We need a roof for a sheet-metal locker in a damp, dusty room, 1,000 a year. Drips must fall outside the walls. Work in mm from the centre of the upper face, with y to the rear and z up.

The side walls' outer faces are at x ±299.5, the back's at y 299.5, and the front posts' at y −299.5; all end at z −2. Each post has an ear that runs inward to x ±224.5 behind the roof's front edge; between the ears nothing backs it. The door's upper edge is at z −32.5, with its face at y −299.5 and 20 deep.

M5 screws, in 5.8 holes at z −15, come from outside: front x ±234.5 and ±284.5, rear x 0 and ±284.5, sides y 0 and ±230. Hands and arms pass under the front edge all day.

To shed drips the roof has to lap over the walls, so it is a tray, 601 mm square outside, with 30 mm flanges down all round. The flanges lie on the walls' outer faces and take the screws at mid-height. Open seams at the corners avoid welding. But each leaves a notch 2.5 mm square in the upper face, which reaches 1.5 mm inside the walls' outer faces, so drips could run in over the walls' ends. Neutral-cure sealant closes all four notches once the roof is screwed on, and has to be renewed if the roof is taken off.

The front flange is also the lintel. Its raw edge would meet every forearm, so a 10 mm lip is turned inward along it. The lip runs 445 mm, ending 2 mm short of each ear, with a 1 mm relief slot at each end so that it folds without tearing the flange beside it. The cut edges beyond it must be deburred. So must the lip's own free edge, which faces a hand on its way out; its two corners have a 3 mm radius, as square ones would dig into that hand. The lip also stiffens the stretch that has nothing behind it. At z −30 it stays 2.5 mm above the door.

Material is 1 mm galvanised sheet, laser cut. The lip is folded first, then the four flanges.

The part in FreeCAD (millimetres):

```python
"""Top."""

import FreeCAD as App
import Part
from FreeCAD import Vector

T = 1  # panels
RELIEF = 0.5  # a notch reaches this far past a bend
NOTCH = 2 * T + RELIEF  # from a panel's outer face to the end of the flange beside it
LIP = 10  # second fold, on the lintel's edge
LIP_R = 3  # rounds the lip's free corners, which hands pass
PLAN, PLAY = 600, 3  # width of a locker that this one stands on, and its play between the corner pieces that hold it
POCKET = (PLAN + PLAY) / 2
DIMPLE_H = 2  # those corner pieces stand this far off the walls
HALF = POCKET - DIMPLE_H
FLANGE = 30  # depth of the roof's flanges, and width of the posts
HOLE = 5.8
SCREW_X = HALF - FLANGE / 2
BRACE_PITCH = 50
INNER_X = SCREW_X - BRACE_PITCH
SIDE_Y = 230
FRONT_XS = (-SCREW_X, -INNER_X, INNER_X, SCREW_X)
SIDE_YS = (-SIDE_Y, 0, SIDE_Y)
BACK_XS = (-SCREW_X, 0, SCREW_X)
BRACE_END = 10
EAR_L = HALF - INNER_X + BRACE_END
LINTEL_X = HALF - EAR_L - 2 * T
TOL = 0.01


def channel_block(width, height, radius):
    """A block along y, standing on the flanges' lower edge, with its upper edges rounded."""
    half_length = HALF + T - NOTCH
    block = Part.makeBox(width, 2 * half_length, height, Vector(-width / 2, -half_length, -FLANGE))
    edges = [
        e
        for e in block.Edges
        if e.CenterOfMass.z > height - FLANGE - TOL and abs(e.CenterOfMass.y) < TOL
    ]
    return block.makeFillet(radius, edges)


def lip_block(radius):
    """A block along the lintel's lower edge, with that edge rounded."""
    block = Part.makeBox(2 * LINTEL_X, LIP, NOTCH, Vector(-LINTEL_X, -HALF - T, -FLANGE))
    edges = [
        e
        for e in block.Edges
        if e.CenterOfMass.y < -HALF - T + TOL and e.CenterOfMass.z < -FLANGE + TOL
    ]
    return block.makeFillet(radius, edges)


def make_tray():
    """Four flanges down, open at the corners, with the roof's screw holes."""
    # Sealant closes the notches in the upper face once the roof is screwed on
    channel = channel_block(2 * (HALF + T), FLANGE, 2 * T).cut(
        channel_block(2 * HALF, FLANGE - T, T)
    )
    tray = channel.fuse(channel.rotated(Vector(0, 0, 0), Vector(0, 0, 1), 90))
    z = -FLANGE / 2
    holes = [Part.makeCylinder(HOLE / 2, PLAN, Vector(x, 0, z), Vector(0, -1, 0)) for x in FRONT_XS]
    holes += [Part.makeCylinder(HOLE / 2, PLAN, Vector(x, 0, z), Vector(0, 1, 0)) for x in BACK_XS]
    holes += [
        Part.makeCylinder(HOLE / 2, 2 * PLAN, Vector(-PLAN, y, z), Vector(1, 0, 0)) for y in SIDE_YS
    ]
    for hole in holes:
        tray = tray.cut(hole)
    return tray


# The lintel's lip, between two relief slots
relief = Part.makeBox(
    2 * (LINTEL_X + T),
    LIP,
    2 * NOTCH,
    Vector(-LINTEL_X - T, -HALF - LIP / 2, -FLANGE - NOTCH),
)
lip = lip_block(2 * T).cut(lip_block(T).translated(Vector(0, T, T)))
corners = [
    e
    for e in lip.Edges
    if e.CenterOfMass.y > -HALF - T + LIP - TOL and abs(e.CenterOfMass.x) > LINTEL_X - TOL
]
lip = lip.makeFillet(LIP_R, corners)

result = make_tray().cut(relief).fuse(lip).removeSplitter()
Part.show(result)
```
